- Round work table of a pillar drill. It turns on its own axis in a support arm and is clamped there.
- Datum: centre of the working surface. The arm's seat, 46 mm across, lies 39 mm below it. Under the seat is a vertical bore, 34 mm in diameter and 52 mm long, which a lever squeezes shut. Its mouth has a 1 mm chamfer.
- The machine's column comes within 127 mm of the axis, at table height.
- Work is up to 220 mm wide, weighs up to 20 kg, and is held by M12 bolts from below.
- Drilling thrust is 1,000 N, up to 100 mm off the axis.
- Chips, oil and dropped tools are normal.
- Yearly need: 5,000.

Grey iron suits a thick, flat, machined face that gets knocked, and sand casting forms ribs and slots in one pour. It is cast face down, so the working surface is the soundest metal.

The diameter is 248 mm, which clears the column by 3 mm. The plate is 7 mm thick, inside a rim 23 mm deep and 5 mm wide. Six ribs run from hub to rim to carry off-centre thrust.

A spigot 33.97 mm in diameter and 46 mm long fits the arm with 0.03 mm of play, so the table turns without rocking. Thrust 100 mm off the axis bends it with 100 N m, or 26 MPa.

Four cast slots, 14 mm wide, run from 30 to 104 mm from the centre and take the M12 bolts. They widen slightly downward as draft. Four shallow rings are cut in the top. The hub leaves the centre solid, so through holes there need a backing board.

The model, in CadQuery:

```python
"""Table."""

import math
import cadquery as cq

CLOSE_RUN = 0.03  # off a shaft that must run without shake
CAST_WALL, CAST_DRAFT, CAST_STOCK = 5, 1.5, 2.5
SLOT_W = 14
TILT_Z = 653
ARM_BOSS_D = 46
ARM_BOSS_TOP = 32
TABLE_D = 248
TABLE_Z = 724
TABLE_RIM = 23
TABLE_T = 7
TABLE_SLOT, TABLE_SLOT_TURN, TABLE_RING_STEP, TABLE_RING_DEEP = (30, 104), 30, 25.5, 0.9
TABLE_RINGS = [k * TABLE_RING_STEP for k in range(1, 5)]
TABLE_SEAT = TILT_Z + ARM_BOSS_TOP - TABLE_Z
SPIGOT_D, SPIGOT_L, TABLE_RIB, TABLE_RIBS = 34, 46, 19, 6


def tan(degrees):
    return math.tan(math.radians(degrees))


def lean(length, draft=CAST_DRAFT):
    """How far a face with draft falls back over a length."""
    return length * tan(draft)


def outline(points):
    """A closed outline through (u, v) or (u, v, corner radius)."""
    sketch = cq.Sketch().polygon([p[:2] for p in [*points, points[0]]])
    for u, v, radius in (p for p in points if len(p) == 3):
        corner = cq.selectors.NearestToPointSelector((u, v, 0))
        sketch = sketch.reset().vertices(corner).fillet(radius)
    return sketch.reset()


def turned(points):
    """A half section revolved about the Z axis."""
    return cq.Workplane("YZ").placeSketch(outline(points)).revolve(360, (0, 0, 0), (0, 1, 0))


def mirrored(half):
    """The points of an outline that is symmetric about u = 0, from those on one side."""
    return [*half, *[(-p[0], *p[1:]) for p in half[::-1] if p[0]]]


def rib_section(edge, root, thick=0.8 * CAST_WALL):
    """The section of a rib with draft and a round edge; edge and root are heights on the plane."""
    return outline(mirrored([(thick / 2 + lean(abs(root - edge)), root), (thick / 2, edge, 1.5)]))


def at_rib_foot(edge):
    """Whether an edge is one along which a rib meets the floor, the hub or the rim."""
    kind, z = edge.geomType(), edge.Center().z
    if kind == "LINE":
        return abs(z + TABLE_T) < 0.01
    if kind == "CIRCLE":
        return abs(z + TABLE_RIB) < 0.01
    return True


def table_casting():
    """The table as it is cast, face down, with stock on its top, rim, seat and spigot."""
    r, hub, stock = TABLE_D / 2, ARM_BOSS_D / 2, CAST_STOCK
    spigot, end = SPIGOT_D / 2 + stock, TABLE_SEAT - SPIGOT_L - stock
    table = turned([
        (0, stock), (r + stock + lean(TABLE_RIM + stock), stock), (r + stock, -TABLE_RIM),
        (r - CAST_WALL, -TABLE_RIM, 1), (r - CAST_WALL - 1, -TABLE_T, 4),
        (hub + 1, -TABLE_T, 4), (hub, TABLE_SEAT - stock),
        (spigot + lean(SPIGOT_L), TABLE_SEAT - stock, 2), (spigot, end), (0, end),
    ])

    rib = (
        cq.Workplane("YZ", origin=(hub - 2, 0, 0))
        .placeSketch(rib_section(-TABLE_RIB, 1 - TABLE_T))
        .extrude(r - hub - 1)
    )
    for k in range(TABLE_RIBS):
        table = table.union(rib.rotate((0, 0, 0), (0, 0, 1), k * 360 / TABLE_RIBS))
    table = table.edges().filter(at_rib_foot).fillet(2.5)

    slot = (
        cq.Workplane("XY", origin=(sum(TABLE_SLOT) / 2, 0, -TABLE_T - 3))
        .placeSketch(
            cq.Sketch()
            .rect(TABLE_SLOT[1] - TABLE_SLOT[0] + 0.6, SLOT_W + 0.6)
            .vertices()
            .fillet(SLOT_W / 2)
            .reset()
        )
        .extrude(TABLE_T + stock + 3, taper=CAST_DRAFT)
    )
    for turn in (-TABLE_SLOT_TURN, TABLE_SLOT_TURN):
        for side in (0, 180):
            table = table.cut(slot.rotate((0, 0, 0), (0, 0, 1), turn + side))
    return table


r, spigot, end = TABLE_D / 2, (SPIGOT_D - CLOSE_RUN) / 2, TABLE_SEAT - SPIGOT_L
table = table_casting().intersect(turned([
    (0, 0), (r - 1, 0), (r, -1), (r, TABLE_SEAT), (spigot, TABLE_SEAT, 0.4),
    (spigot, end + 1), (spigot - 1, end), (0, end),
]))
for ring in TABLE_RINGS:
    table = table.cut(turned([(ring - TABLE_RING_DEEP, 0), (ring + TABLE_RING_DEEP, 0), (ring, -TABLE_RING_DEEP)]))

result = table
```
